Design the lower left door leaf of a delivery robot. It closes half the front and wraps round the corner, flush with the crowned body.

Datum: the upright hinge axis at floor level.
- Opening: 249 to 574 mm up. The body's middle plane is 200 mm inboard, where the other leaf begins. The front skin is 131 mm ahead at the bottom and 104 at the top.
- The side panel starts 21 mm behind the axis at the bottom, 40 at the top. Inside it a curved guard, about 29 to 44 mm in radius, follows the swing.
- Two hinge arms, at 292 and 530 mm. Their flat faces lie 3 mm inboard of the axis and look outward, 25 degrees toward the front. Each has 4.5 mm holes 18 and 40 mm from the axis.
- An 8 mm lock bolt drops 170 mm inboard and 79 ahead. Its tip stops at 561.5 mm and lifts 8. It may load the leaf with 300 N.

Swing 100 degrees outward, 2 N m at most. 4,000 a year.

The leaf is a doubly curved shell that people touch and pull, so it is moulded in PC-ABS with a 3 mm wall. The mould opens along the direction the arm faces look, 25 degrees forward of sideways. That gives the front wall about 25 degrees of draft and lets the wrapped side draw too.

Four bosses run from the arm faces to the skin and take thread-forming screws. A thin rib joins each pair.

A 2 mm ledge near the top, at 564 to 566 mm, takes the bolt. The bolt reaches 2.5 mm below it when out and clears it by 3.5 mm when lifted. The hole is 10 mm for the 8 mm bolt and lies across the pull, so it is drilled afterwards. When someone pulls at the shut leaf, the bolt bears toward the ledge's rounded corner, where 3.6 mm is left beyond the hole. At 300 N, shearing out there takes 300/(2 × 3.6 × 2) = 21 MPa; PC-ABS yields in shear at about 30 MPa.

The leaf leaves 1.5 mm to the middle plane and 5.5 mm to the side panel. Its rear edge is eased, and its top edge has a small chamfer.

CAD program (CadQuery, mm):

```python
"""Lower left door.

It is laid out in the robot's frame: from the middle plane at floor level, with x to the robot's left, y to the rear and z up.
The finished leaf has its origin on the hinge axis, 250 mm above the floor, with y up and z along the mould's pull.
"""

import math
import cadquery as cq
from cadquery import Vector

X, Y, Z = Vector(1, 0, 0), Vector(0, 1, 0), Vector(0, 0, 1)
WALL = 3  # of all shells
DOOR_GAP = 3
HULL = [(-267, 20, 267, 20, 223, 3.3, 3.3), (-270, 95, 270, 95, 225, 3.3, 3.3), (-273, 170, 273, 170, 227, 3.3, 3.3),
        (-273, 250, 271, 250, 228, 3.3, 3.2),
        (-266, 340, 270, 340, 229.5, 3.25, 3.2), (-256, 450, 266, 450, 229.5, 3.2, 3.2), (-246, 560, 261, 560, 229.5, 3.2, 3.3),
        (-235, 670, 254, 670, 229.5, 3.2, 3.4),
        (-226, 760, 247, 760, 229.4, 3.2, 3.5), (-219, 820, 241, 820, 229.3, 3.2, 3.6), (-214, 856, 237, 858, 228.5, 3.2, 3.6),
        (-207, 885, 226, 898, 221, 3.25, 3.7),
        (-201, 905, 200, 950, 209, 3.5, 3.9), (-195, 920, 168, 1010, 201, 3.6, 4.1), (-190, 932, 141, 1058, 197, 3.6, 4.2),
        (-182, 947, 114, 1078, 192, 3.6, 4.2),
        (-168, 965, 82, 1082.5, 185, 3.6, 4.1)]
GLASS_TILT = 26
GLASS_W = 346
GLASS_L = 230
GLASS_N = (3.6, 4.1)
GLASS = cq.Plane(Vector(0, -50, 1027), X,
                 Vector(0, -math.sin(math.radians(GLASS_TILT)), math.cos(math.radians(GLASS_TILT))))  # the screen's outer face
GLASS_RIM = 3
LOWER_DOOR = (250, 572)
DOOR_EDGE = [(-126, 220), (-114, 420), (-103, 600), (-94, 740), (-89, 800), (-91, 845), (-106, 885), (-121, 925), (-126, 950)]  # y, z
DOOR_EASE = (-11, 2)
DOOR_BROW = (1.8, 3)
SHEET = 2
MIDDLE_DECK = 584.5
LOCK_AT = Vector(30, -220, MIDDLE_DECK + SHEET)
STRIKE_DROP, STRIKE_T, STRIKE_R, STRIKE_HOLE = 21.5, 2, 10, 10  # the ledge on the door that the bolt drops into
HINGE = Vector(200, -141, 0)
DOOR_PULL = -25
ARM_Z = (292, 530)
ARM_FACE = -3
ARM_HOLES = (18, 40)
BOSS_D = 8.4
PILOT_D = 3.3


def blend(rows, t):
    """The smooth curve that a table of rows steers, at t from 0 to the last row's number."""
    k = min(int(t), len(rows) - 2)
    u = t - k
    rows = [[2 * a - b for a, b in zip(rows[0], rows[1])], *rows, [2 * a - b for a, b in zip(rows[-1], rows[-2])]]
    weights = ((1 - u) ** 3, 3 * u**3 - 6 * u * u + 4, -3 * u**3 + 3 * u * u + 3 * u + 1, u**3)
    return [sum(w * v for w, v in zip(weights, column)) / 6 for column in zip(*rows[k:k + 4])]


def steps(a, b, count):
    return [a + (b - a) * k / count for k in range(count + 1)]


def root(rising, low, high):
    for _ in range(26):
        mid = (low + high) / 2
        low, high = (low, mid) if rising(mid) > 0 else (mid, high)
    return mid


def ease(a, b, v):
    u = min(max((v - a) / (b - a), 0), 1)
    return u * u * (3 - 2 * u)


def polar(r, degrees):
    return Vector(r * math.cos(math.radians(degrees)), r * math.sin(math.radians(degrees)), 0)


def oval(front, rear, count=48):
    """Points round a unit square with crowned sides and corners of the given fullness, from the middle of its front."""
    ways = [polar(1, 360 * k / count - 90) for k in range(count)]
    return [w * (abs(w.x) ** n + abs(w.y) ** n) ** (-1 / n) for w in ways for n in [rear if w.y > 0 else front]]


def loop(points):
    edge = cq.Edge.makeSpline(points, periodic=True, parameters=[float(k) for k in range(len(points) + 1)])
    return cq.Wire.assembleEdges([edge])


def skin(grid, inset=0.0):
    """A smooth solid through rings of points, or the room that lies a wall's thickness inside it."""
    rings = []
    for k, ring in enumerate(grid):
        flat = (ring[len(ring) // 3] - ring[0]).cross(ring[2 * len(ring) // 3] - ring[0])
        ups = [b - a for a, b in zip(grid[k - 1], grid[k + 1])] if 0 < k < len(grid) - 1 else [flat] * len(ring)
        rings.append([p - (ring[(i + 1) % len(ring)] - ring[i - 1]).cross(up).normalized() * inset for i, (p, up) in enumerate(zip(ring, ups))])
    return cq.Solid.makeLoft([loop(r) for r in rings])


def block(x, y, z):
    return cq.Workplane().box(x[1] - x[0], y[1] - y[0], z[1] - z[0], centered=False).translate((x[0], y[0], z[0]))


def rod(at, way, d, length, draft=0.0):
    """A pin from a point along a direction; with draft it widens on its way."""
    if draft:
        return cq.Solid.makeCone(d / 2, d / 2 + length * math.tan(math.radians(draft)), length, at, way)
    return cq.Solid.makeCylinder(d / 2, length, at, way)


def prism(corners, on, start, end):
    return cq.Workplane(on).workplane(offset=start).polyline(corners).close().extrude(end - start)


def reach(solid, at, way):
    """How far it is from a point inside a solid to its surface."""
    inside = cq.Edge.makeLine(at, at + way * 400).intersect(solid)
    return sum(e.Length() for e in inside.Edges())


front, rear = (GLASS.toWorldCoords((0, s * (GLASS_L / 2 + GLASS_RIM), 0)) for s in (-1, 1))
HULL_ROWS = [*HULL, (front.y, front.z, rear.y, rear.z, GLASS_W / 2 + GLASS_RIM, *GLASS_N)]


def hull_row(t):
    return blend(HULL_ROWS, t)


def hull_ring(t, count=48, inset=0.0):
    y0, z0, y1, z1, half, *n = hull_row(t)
    middle, along = Vector(0, y0 + y1, z0 + z1) * 0.5, Vector(0, y1 - y0, z1 - z0) * 0.5
    return [middle + X * ((half - inset) * p.x) + along * ((1 - inset / along.Length) * p.y) for p in oval(*n, count)]


def station(y, z):
    """Which section of the body passes through this point of the side view."""
    def above(t):
        y0, z0, y1, z1 = hull_row(t)[:4]
        return z0 + (z1 - z0) * (y - y0) / (y1 - y0) - z
    return root(above, 0, len(HULL))


def half_width(y, z):
    y0, _, y1, _, half, front, rear = hull_row(station(y, z))
    n = rear if 2 * y > y0 + y1 else front
    return half * (1 - abs((2 * y - y0 - y1) / (y1 - y0)) ** n) ** (1 / n)


def door_edge(z):
    return blend(DOOR_EDGE, root(lambda t: blend(DOOR_EDGE, t)[1] - z, 0, len(DOOR_EDGE) - 1))[0]


def lower_hull(inset=0.0):
    return skin([hull_ring(t) for t in steps(0, 6.6, 11)], inset)


def chamfer_lift(z):
    return 3.5 * ease(835, 915, z)


def door_chamfer():
    """What eases the left doors' rear edge."""
    sections = []
    for z in (236, 320, 410, 500, 590, 670, 735, 780, 815, 842, 866, 888, 908):
        y, lift = door_edge(z), chamfer_lift(z)
        crest = Vector(half_width(y + DOOR_EASE[0], z) + lift, y + DOOR_EASE[0], z)
        foot = Vector(half_width(y, z) - DOOR_EASE[1] + lift, y, z)
        front, back = crest + (crest - foot) * 0.6, foot + (foot - crest) * 0.2
        sections.append(cq.Wire.makePolygon([front, Vector(260, front.y - 20, z), Vector(260, back.y + 10, z), back], close=True))
    return cq.Solid.makeLoft(sections)


def behind_doors(gap, x=(-300, 300)):
    """All that lies behind the doors' rear edge."""
    curve = [(door_edge(z) + gap, z) for z in (222, 320, 420, 520, 620, 700, 760, 800, 830, 855, 875, 895, 915, 932, 948)]
    return (cq.Workplane("YZ", origin=(x[0], 0, 0))
            .spline(curve).lineTo(400, 948).lineTo(400, 222).close()
            .extrude(x[1] - x[0]))


def hinge_frame(z=0):
    """On the door's axis, with z along the door's pull and y up."""
    return cq.Plane(HINGE + Z * z, polar(1, DOOR_PULL + 90), polar(1, DOOR_PULL))


def plan_ring(z, inset, at):
    """The body's outline at a height, set in, from the middle of its back; drawn at another height."""
    ring = [Vector(p.x, p.y, at) for p in hull_ring(station(0, z), inset=inset)]
    return loop(ring[len(ring) // 2:] + ring[:len(ring) // 2])


def plan_solid(z, *rings):
    """A drafted solid on the body's outline at z, through (inset, height) pairs."""
    return cq.Solid.makeLoft([plan_ring(z, inset, at) for inset, at in rings], True)


def strike():
    """The ledge inside the door that takes the lock's bolt. It thickens along the pull."""
    on = cq.Plane(LOCK_AT - Z * STRIKE_DROP, polar(1, DOOR_PULL), Z)
    corner = on.toWorldCoords((-STRIKE_R, STRIKE_R, 0)).toTuple()
    plan = (prism([(-STRIKE_R, STRIKE_R), (120, STRIKE_R + 2.5), (120, -70), (4, -70)], on, -5, 5)
            .edges(cq.selectors.NearestToPointSelector(corner)).fillet(STRIKE_R))
    thin, thick = STRIKE_T / 2, STRIKE_T / 2 + 1.2
    wedge = prism([(thin, -STRIKE_R - 1), (thick, 121), (-thick, 121), (-thin, -STRIKE_R - 1)],
                  cq.Plane(on.origin, Z, on.yDir), -80, 20)
    return plan.intersect(wedge)


def door_brow():
    """What chamfers the lower doors' top edge."""
    top, (deep, high) = LOWER_DOOR[1], DOOR_BROW
    return (block((0, 260), (-300, -100), (top - 1.5 * high, top + 0.5))
            .cut(plan_solid(top, (-deep, top - 2 * high), (2 * deep, top + high))))


def make_lower_left_door():
    hull, frame = lower_hull(), hinge_frame(LOWER_DOOR[0])
    way = frame.zDir

    # The wall's hidden side, with its edges and bosses
    hidden = (block((DOOR_GAP / 2, 260), (-300, -60), LOWER_DOOR)
              .cut(behind_doors(-DOOR_GAP / 2))
              .cut(lower_hull(WALL)))

    # Bosses from their seats to the wall, and their pilot holes
    seats = [hinge_frame(z).toWorldCoords((-q, 0, ARM_FACE)) for z in ARM_Z for q in ARM_HOLES]
    lengths = [reach(hull, seat, way) for seat in seats]
    for seat, length in zip(seats, lengths):
        hidden = hidden.union(rod(seat, way, BOSS_D, length + 6, 0.6))
    for z in ARM_Z:
        hidden = hidden.union(prism([(-0.7, ARM_FACE + 1), (0.7, ARM_FACE + 1), (1.1, 35), (-1.1, 35)],
                                    cq.Plane(HINGE + Z * z, Z, frame.xDir), -ARM_HOLES[1] + 3, -ARM_HOLES[0] - 3))
    hidden = hidden.union(strike())
    for seat, length in zip(seats, lengths):
        hidden = hidden.cut(rod(seat - way, way, PILOT_D + 0.1, length - 1.6, -0.5))

    leaf = (cq.Workplane(obj=hull)
            .intersect(hidden)
            .cut(door_chamfer())
            .cut(door_brow())
            .cut(rod(LOCK_AT - Z * (STRIKE_DROP - STRIKE_T), Z * -1, STRIKE_HOLE, 2 * STRIKE_T)))
    main = max(leaf.solids().vals(), key=lambda s: s.Volume())
    return cq.Workplane(obj=main.moved(cq.Location(frame).inverse))


result = make_lower_left_door()
```
